This part joins a flat light panel to its hinge. The datum is the hinge axis at the panel's centre line and mid-depth; x runs along the panel.

- The hinge block is 12 mm round and 20 mm wide. On each side a 5.6 mm bush enters it, with a 7 mm flange 3.2 mm from the block. Then come 8 mm disc springs and a screw head, ending 17.5 mm from the centre line. The screws must be adjustable from outside.
- The springs clamp each side with 105 N.
- The panel's body, 48 x 12 mm, starts at x = 20 mm and has ports for 2.2 mm screws, 17.4 mm to each side.
- A cable comes out of the block along x. Its grommet fits a 5 mm hole in a 2 mm wall.
- The panel folds 180 degrees; a column face lies 6.15 mm from the hinge axis.
- 10 N can push on the panel's end, at x = 124 mm.
- Yearly need: 90,000.

The hinge block sits in the middle and the cable leaves through it, so the part becomes a fork, moulded in glass-filled nylon. Its hinge end is rounded to a 6 mm radius, which lets it turn past the column.

Each ear has an inner wall about 3.2 mm thick, with a 5.7 mm hole for the bush. Sideways, 10 N at 124 mm becomes a push and pull of some 53 N on the two ears.

Outside that wall the ears are hollow. This keeps the walls even, and the hollows open towards the hinge. The two panel screws are driven through them, before the hinge is fitted, and pass a 2.5 mm flange at the panel end into the body's ports. An 8.3 mm opening in each side reaches the hinge screw and its springs.

The fork is 18.7 mm deep, 13 mm of it beyond the hinge axis, and ends in a 2 mm wall with the 5 mm grommet hole. Behind this wall a pocket gives the cable room to enter the panel. A short floor under the fork covers the cable.

CAD program (CadQuery, mm):

```python
"""Root cap. A fork round the knuckle; its hollow ears take the cap screws and the fold screws."""

from math import radians, tan
import cadquery as cq

DRAFT = 0.6
SLOPE = tan(radians(DRAFT))
FOLD_SPRING = (3.2, 8, 0.3, 0.36)  # 0.55 high when free, 105 N as fitted
panel_w = 48
panel_t = 12
root_len = 20
cap_screw_y = 17.4
cap_flange = 2.5
knuckle_w, fork_len = 20, 13
ear_wall = 3.2
fork_wall = 2
grommet_hole = 5
bush_d = 5.6
ear_y = knuckle_w / 2
bush_y = ear_y + ear_wall
fold_hole, fold_seat = bush_d + 0.1, FOLD_SPRING[1] + 0.3


def across(x, way=1):
    """The sketch plane across x that looks along +x or -x, with z up."""
    return cq.Plane(origin=(x, 0, 0), xDir=(0, way, 0), normal=(way, 0, 0))


def both_sides(half):
    return half + [(-x, y) for x, y in reversed(half)]


def rounded(points, radius):
    return cq.Sketch().polygon(points + points[:1]).vertices().fillet(radius)


def panel_outline():
    y, z = panel_w / 2, panel_t / 2
    return rounded(both_sides([(y - 4.5, -z), (y, -1.5), (y, 2), (y - 7, z)]), 2)


r, y = panel_t / 2, panel_w / 2
ear_in = bush_y - r * SLOPE

part = cq.Workplane(across(root_len, -1)).placeSketch(panel_outline()).extrude(root_len + r, taper=DRAFT)

nose = (
    cq.Workplane("XZ", origin=(0.3, 0, 0))
    .circle(r)
    .extrude(y + 1, both=True)
    .union(
        cq.Workplane("XY", origin=(0.3, 0, 0))
        .box(2 * root_len, 2 * (y + 1), 3 * r, centered=(False, True, True))
    )
)
part = part.intersect(nose)

corner = (
    cq.Workplane("XY")
    .polyline([(-r, y - 2), (-r + 2, y), (-r, y)])
    .close()
    .extrude(r, both=True)
)
part = part.cut(corner).cut(corner.mirror("XZ"))

fork = (
    cq.Workplane(across(-r))
    .rect(knuckle_w + 3 * r * SLOPE, 3 * r)
    .extrude(r + fork_len, taper=DRAFT)
)
part = part.cut(fork)

# a floor under the cable
floor = (
    cq.Workplane(across(fork_len, -1))
    .center(0, -r + 1.1)
    .rect(2 * ear_y + 1, 2)
    .extrude(4, taper=DRAFT)
)
part = part.union(floor)

hollow_outline = rounded(
    [(ear_in, -4.3), (18.3, -4.3), (21.8, -0.7), (21.8, 0.9), (16.3, 4.3), (ear_in, 4.3)], 0.8
)
hollow = (
    cq.Workplane(across(-r))
    .placeSketch(hollow_outline)
    .extrude(r + root_len - cap_flange, taper=DRAFT)
)
part = part.cut(hollow).cut(hollow.mirror("XZ"))

recess = (
    cq.Workplane(across(root_len, -1))
    .placeSketch(cq.Sketch().rect(knuckle_w + 2, panel_t - 4).vertices().fillet(1))
    .extrude(root_len - fork_len - fork_wall, taper=1)
)
part = part.cut(recess)

grommet = cq.Workplane(across(fork_len)).circle(grommet_hole / 2).extrude(fork_wall)
cap_screws = (
    cq.Workplane(across(root_len))
    .pushPoints([(-cap_screw_y, 0), (cap_screw_y, 0)])
    .circle(1.2)
    .extrude(-cap_flange)
)
part = part.cut(grommet).cut(cap_screws)

fold_screws = cq.Workplane("XZ").circle(fold_hole / 2).extrude(panel_w / 2, both=True)
seat = cq.Workplane("XZ", origin=(0, 1 - cap_screw_y, 0)).circle(fold_seat / 2).extrude(y)
part = part.cut(fold_screws).cut(seat).cut(seat.mirror("XZ"))

result = part
```
